A hatch on the water tank of our chiller needs a seal against splashes and damp air. The tank is vented, so there is no pressure behind it. The water runs from 8 to 35 °C and may hold 30% glycol.

Take the centre of the hatch as datum:
- The hatch is a flat plate, 124 × 152 mm.
- The opening beneath it, in a flat steel lid, is 92 × 120 mm.
- Six nuts stand on the lid at x = ±54 mm, y = −68, 0 and +68 mm. Each is 7.9 mm across and 2 mm high, and the hatch is screwed down until it rests on them. Their threads go right through the lid and are open to the tank.

The seal has to fill the gap that is left, and go on sealing after the hatch has been taken off for servicing and put back. Each chiller needs one, which makes 400 a year.

The nuts fix the gap at 2 mm, so the seal's thickness decides how hard it is pressed. I take 3 mm sheet, which is squeezed by a third. That is enough to follow small unevenness in plate and lid, and the nuts stop anyone from crushing it further.

The material is closed-cell EPDM foam. It doesn't soak up water, stands glycol, and springs back when the hatch is lifted.

The gasket covers the whole strip between opening and hatch edge, 16 mm wide. The nuts stand in the middle of it in 8 mm holes, which leaves (16 − 8) / 2 = 4 mm of foam on each side. The inner 4 mm run unbroken round the opening, so water has to cross them to creep outwards between lid and hatch. It can also climb the screws from below, through the open threads of the nuts. The outer 4 mm keep that water from the hatch's edge, but the gasket can't stop it at the screw heads: each of the six needs a bonded sealing washer under it. It is one closed frame without joints, cut from flat sheet on a steel-rule die, a cheap tool that suits 400 a year.

The part in FreeCAD (millimetres):

```python
"""Hatch gasket."""

import FreeCAD as App
import Part
from FreeCAD import Vector

GASKET = 3
SPACER_D = 8
HATCH = (124, 152)
HATCH_OPENING = (92, 120)
HATCH_SCREWS = [(x, y) for x in (-54, 54) for y in (-68, 0, 68)]


def pad(size, t):
    width, height = size
    box = Part.makeBox(width, height, t, Vector(-width / 2, -height / 2, 0))
    corners = [e for e in box.Edges if e.BoundBox.ZLength > t / 2]
    return box.makeFillet(1, corners)


holes = [Part.makeCylinder(SPACER_D / 2, GASKET, Vector(x, y, 0)) for x, y in HATCH_SCREWS]
gasket = pad(HATCH, GASKET).cut([pad(HATCH_OPENING, GASKET)] + holes)

result = gasket
Part.show(result)
```
